The sealed head of a patrol robot is bonded from five shells. You have the right side. Datum: centreline, robot's y = 0 (rearward positive) and the top of the tray below, mm.

The face joins at y −152, the back at 184, the roof along a crease 130 out, which climbs from height 233 to 272. From there the surface slants to a flat 160 out. A removable panel lies on that flat, with M4 screws at (y −138, height 180), (168, 219) and (−58, 62). It is sealed by a foam cord, 3 wide and 4 high, 28 inside the head's outline; squeeze it to about 2.5. Behind the panel a hand must reach the computer.

Below, M4 screws come up through the tray 114 out at y −95 and 160. A 3 x 3 foam cord runs 120.5 out and turns inward at y −117.5. Behind y −111 the space within 105 stays open; ahead of it the face's chin is bonded to your edge, 105 out.

The shell carries only itself and knocks. IP54. 40 a year.

Slanting faces, seal grooves and blind bosses in one thin shell make this a sintered PA12 part, sanded and painted. Folded sheet would need its corners welded and its bosses added.

The wall is 4 mm. At both ends a lap 3.9 mm thick runs 8 mm behind the neighbouring shell, which gives the adhesive an area and lines up the faces.

The service opening is 296 mm long. It keeps 20 mm of wall beside each joint and a 17 mm radius of material round every panel screw. The panel's groove is 3.4 mm wide and 2.5 mm deep, so the 4 mm cord is squeezed by 37 % where the panel lies flat. The cord under the head gets a groove 2 mm deep.

Five bosses, 12 mm across, hold brass M4 inserts: three for the panel, which comes off often, and two for the screws from the tray. They are blind, so no water follows the threads through the shell. But all five screws stand inside the rings of cord, so water that creeps under a screw's head can still reach the openings. For IP54, each of them needs an M4 sealing washer under its head.

CAD program (build123d, mm):

```python
"""Head side right, at negative x. Here z counts from the ground: the top of the tray lies at 514."""

import math
from functools import cache
from build123d import *

PANEL_HOLE = 22.3
PEDESTAL_TOP = 511
TRAY_T = 3
HATCH_HALF, HATCH_FRONT, HATCH_BACK, HATCH_SEAL = 105, -111, 265, (15.5, 6.5)  # the seal lies this far beside the hatch, and beyond its ends
HEAD_Z = PEDESTAL_TOP + TRAY_T
HEAD_PROFILE = [(-230, 620), (-196, 724), (-150, 747), (180, 786), (342, 657), (296, HEAD_Z), (-135, HEAD_Z)]
HEAD_HALF = 130
HEAD_SIDE = 160
HEAD_BEVEL = 23
HEAD_R = 28
HEAD_WALL = 4
HEAD_JOINTS = (-152, 184)  # bonded laps that let the shell fit the printer
HEAD_MULLION_W, HEAD_LAP, HEAD_LAP_T, PANEL_SEAL_IN = 40, 8, 4, 28
PANEL_GROOVE = (3.4, 2.5)
PANEL_SEAL_BACK, PANEL_OPENING_BACK = 255, 250  # the seal cuts across the panel's rear tip, to stay near the screws
HEAD_PANEL_SCREWS = [(-138, 694), (168, 733), (208, 577), (-58, 576)]
HEAD_SCREWS = [(x, y) for x in (-114, 114) for y in (-95, 160)]
WINDOW_Z = 688
CROWN_HALF, CROWN_FRONT, CROWN_BACK, CROWN_TOP, CROWN_BLEND, STOP_Z = 78, -140, 180, 808, 8, 780
BLISTER_AT, BLISTER_D, BLISTER_L = (141, 80, 522), 12, 44  # on the bevel under each side
CROWN_FIELD, CROWN_FIELD_AT = (160, 18, 1), (-48, 790)  # sunk field in each side
SEAL_GROOVE = (3.4, 2)
DOWN = (Align.CENTER, Align.CENTER, Align.MAX)
INSERT_HOLE, INSERT_DEPTH = 5, 10  # heat-set insert M4 x 8
FLIP = Rot(180, 0, 0)


def facing(at, way):
    """A place whose z axis points along way."""
    return Location(Plane(at, x_dir=(0, 1, 0) if abs(way[0]) > 0.9 else (1, 0, 0), z_dir=way))


def bore(d, depth):
    Cylinder(d / 2, depth, align=DOWN, mode=Mode.SUBTRACT)


def insert_boss(length=11):
    """A boss below the place, with the hole for an M4 heat-set insert."""
    Cylinder(6, length, align=DOWN)
    bore(INSERT_HOLE, INSERT_DEPTH)


def block(x, y, z, mode=Mode.ADD):
    with Locations((sum(x) / 2, sum(y) / 2, sum(z) / 2)):
        Box(abs(x[1] - x[0]), abs(y[1] - y[0]), abs(z[1] - z[0]), mode=mode)


def rounded(points, radius):
    """A polygon with one corner radius, or one for each corner."""
    radii = radius if isinstance(radius, list) else [radius] * len(points)
    with BuildSketch() as outline:
        Polygon(*points, align=None)
        for point, r in zip(points, radii):
            if r:
                fillet(outline.vertices().sort_by_distance((*point, 0))[0], r)
    return outline.sketch


def beside(points, gap, closed=False):
    """The corners of the line that runs gap to the left of the given one."""
    corners = [Vector(p) for p in points]
    lefts = [Vector(0, 0, 1).cross(b - a).normalized() for a, b in zip(corners, corners[1:] + corners[:closed])]
    pairs = zip(lefts[-1:] + lefts, lefts) if closed else zip(lefts[:1] + lefts, lefts + lefts[-1:])
    return [tuple(p + (a + b) * (gap / (1 + a.dot(b))))[:2] for p, (a, b) in zip(corners, pairs)]


def head_outline(inset):
    return rounded(beside(HEAD_PROFILE, -inset, closed=True), HEAD_R - inset if inset < HEAD_R - 2 else 2)


@cache
def head_body(wall=0):
    """The faceted head, or what lies wall inside its skin."""
    run, slant = HEAD_SIDE - HEAD_HALF, math.hypot(HEAD_SIDE - HEAD_HALF, HEAD_BEVEL)
    crease = HEAD_HALF - wall * (slant - run) / HEAD_BEVEL
    edge = wall + (HEAD_SIDE - wall - crease) * HEAD_BEVEL / run
    with BuildPart() as body:
        for x, inset in ((wall - HEAD_SIDE, edge), (-crease, wall), (crease, wall), (HEAD_SIDE - wall, edge)):
            with BuildSketch(Plane.YZ.offset(x)):
                add(head_outline(inset))
        loft(ruled=True)
    return body.part


def on_facet(k, along, x=0):
    """A place on the head's facet that starts at corner k, with z pointing out."""
    (y0, z0), (y1, z1) = HEAD_PROFILE[k], HEAD_PROFILE[k + 1]
    return facing((x, y0 + (y1 - y0) * along, z0 + (z1 - z0) * along), (0, z0 - z1, y1 - y0))


STOP_BUTTONS = [facing((0, CROWN_FRONT, STOP_Z), (0, -1, 0)), on_facet(3, 0.5)]
ROOF = (-HEAD_HALF, HEAD_HALF), (-300, 400), (WINDOW_Z, CROWN_TOP + 5)  # bonded to the sides along the two creases
PANEL_PLACES = [facing((side * HEAD_SIDE, y, z), (side, 0, 0)) for side in (1, -1) for y, z in HEAD_PANEL_SCREWS]


def head_openings():
    """Service openings behind the panels, and the opening over the tray."""
    with BuildSketch() as opening:
        add(rounded(beside(HEAD_PROFILE[:1] + HEAD_PROFILE[2:], -HEAD_BEVEL - 24, closed=True), 12))
        with Locations(*HEAD_PANEL_SCREWS):
            Circle(17, mode=Mode.SUBTRACT)
        with Locations(*[(y, HEAD_Z) for y in HEAD_JOINTS]):
            Rectangle(HEAD_MULLION_W, 600, mode=Mode.SUBTRACT)
        split(bisect_by=Plane.YZ.offset(PANEL_OPENING_BACK), keep=Keep.BOTTOM)
        fillet(opening.vertices().group_by(Axis.X)[-1], 12)
    with BuildPart() as openings:
        extrude(Plane.YZ * opening.sketch, amount=HEAD_SIDE + 1, both=True)
        with BuildSketch(Plane.XY.offset(HEAD_Z - 1)):
            with Locations((0, (HATCH_FRONT + HATCH_BACK) / 2)):
                Rectangle(2 * HATCH_HALF, HATCH_BACK - HATCH_FRONT)
        extrude(amount=12)
    return openings.part


def hatch_seal_line(w):
    with BuildSketch() as line:
        with Locations((0, (HATCH_FRONT + HATCH_BACK) / 2)):
            for out, mode in ((w / 2, Mode.ADD), (-w / 2, Mode.SUBTRACT)):
                RectangleRounded(2 * (HATCH_HALF + HATCH_SEAL[0] + out), HATCH_BACK - HATCH_FRONT + 2 * (HATCH_SEAL[1] + out), 10 + out, mode=mode)
    return line.sketch


def panel_seal_line(w):
    with BuildSketch() as line:
        for out, mode in ((w / 2, Mode.ADD), (-w / 2, Mode.SUBTRACT)):
            with BuildSketch(mode=mode) as within:
                add(head_outline(PANEL_SEAL_IN - out))
                split(bisect_by=Plane.YZ.offset(PANEL_SEAL_BACK + out), keep=Keep.BOTTOM)
                fillet(within.vertices().group_by(Axis.X)[-1], 10 + out)
    return line.sketch


def crown_blend():
    """Rounds the foot of the crown's sides into the roof, and runs out toward its corners."""
    reach, length = CROWN_HALF + CROWN_BLEND, CROWN_BACK - CROWN_FRONT - 30
    with BuildPart() as blend:
        with BuildSketch(Plane.XY.offset(-1)):
            RectangleRounded(2 * reach, length, 2 * CROWN_BLEND)
        extrude(amount=CROWN_BLEND)
        with Locations(*[Pos(x, 0, CROWN_BLEND - 0.2) * Rot(90, 0, 0) for x in (reach - 0.2, 0.2 - reach)]):
            Cylinder(CROWN_BLEND, length + 2, mode=Mode.SUBTRACT)
    return blend.part


def blister():
    with BuildPart() as bump:
        Cylinder(BLISTER_D / 2, BLISTER_L, rotation=(90, 0, 0))
        fillet(bump.edges().filter_by(GeomType.CIRCLE), BLISTER_D / 2 - 1)
    return bump.part


@cache
def head_shell():
    length, middle = CROWN_BACK - CROWN_FRONT, (CROWN_FRONT + CROWN_BACK) / 2
    with BuildPart() as shell:
        with BuildSketch(Plane.XY.offset(CROWN_TOP)):
            with Locations((0, middle)):
                RectangleRounded(2 * CROWN_HALF, length, 6)
        extrude(amount=-75)
        fillet(shell.edges().group_by(Axis.Z)[-1], 2)
        add(head_body())
        with Locations(on_facet(2, 0.51)):
            add(crown_blend())
        with Locations(*[(side * BLISTER_AT[0], *BLISTER_AT[1:]) for side in (1, -1)]):
            add(blister())
        add(head_body(HEAD_WALL), mode=Mode.SUBTRACT)
        with BuildSketch(Plane.XY.offset(CROWN_TOP - HEAD_WALL)):
            with Locations((0, middle)):
                RectangleRounded(2 * (CROWN_HALF - HEAD_WALL), length - 2 * HEAD_WALL, 2)
        extrude(amount=-75, mode=Mode.SUBTRACT)
        add(head_openings(), mode=Mode.SUBTRACT)
        for side in (1, -1):
            extrude(Plane.YZ.offset(side * HEAD_SIDE) * panel_seal_line(PANEL_GROOVE[0]), amount=PANEL_GROOVE[1], dir=(-side, 0, 0), mode=Mode.SUBTRACT)
            with BuildSketch(Plane.YZ.offset(side * CROWN_HALF)):
                with Locations(CROWN_FIELD_AT):
                    SlotOverall(*CROWN_FIELD[:2])
            extrude(amount=-side * CROWN_FIELD[2], mode=Mode.SUBTRACT)
        with Locations(*PANEL_PLACES, *[Pos(x, y, HEAD_Z) * FLIP for x, y in HEAD_SCREWS]):
            insert_boss()
        extrude(Pos(0, 0, HEAD_Z) * hatch_seal_line(SEAL_GROOVE[0]), amount=SEAL_GROOVE[1], dir=(0, 0, 1), mode=Mode.SUBTRACT)
        with Locations(*STOP_BUTTONS):
            bore(PANEL_HOLE, HEAD_WALL + 0.5)
    return shell.part


def head_section(y0, y1):
    with BuildPart() as section:
        add(head_shell())
        block((-200, 200), (y0, y1), (HEAD_Z - 5, CROWN_TOP + 5), Mode.INTERSECT)
    return section.part


@cache
def head_middle():
    with BuildPart() as middle:
        add(head_section(*HEAD_JOINTS))
        for y, way in zip(HEAD_JOINTS, (-1, 1)):  # laps inside the face and the back
            for outer, span in ((HEAD_WALL - 1, (y - way * (HEAD_LAP - 2), y - way * 0.2)), (HEAD_WALL + 0.1, (y - way * 3, y + way * HEAD_LAP))):
                with BuildPart():
                    add(head_body(outer))
                    block((-HEAD_SIDE, HEAD_SIDE), span, (HEAD_Z, CROWN_TOP), Mode.INTERSECT)
                    add(head_body(HEAD_WALL + HEAD_LAP_T), mode=Mode.SUBTRACT)
                    add(head_openings(), mode=Mode.SUBTRACT)
    return middle.part


@cache
def make_head_side_left():
    with BuildPart() as side:
        add(head_middle())
        split(bisect_by=Plane.YZ.offset(HATCH_HALF))
        block(*ROOF, Mode.SUBTRACT)
    return side.part


part = make_head_side_left()

with BuildPart() as mirrored:
    add(part)
    mirror(about=Plane.YZ, mode=Mode.REPLACE)

result = mirrored.part
```
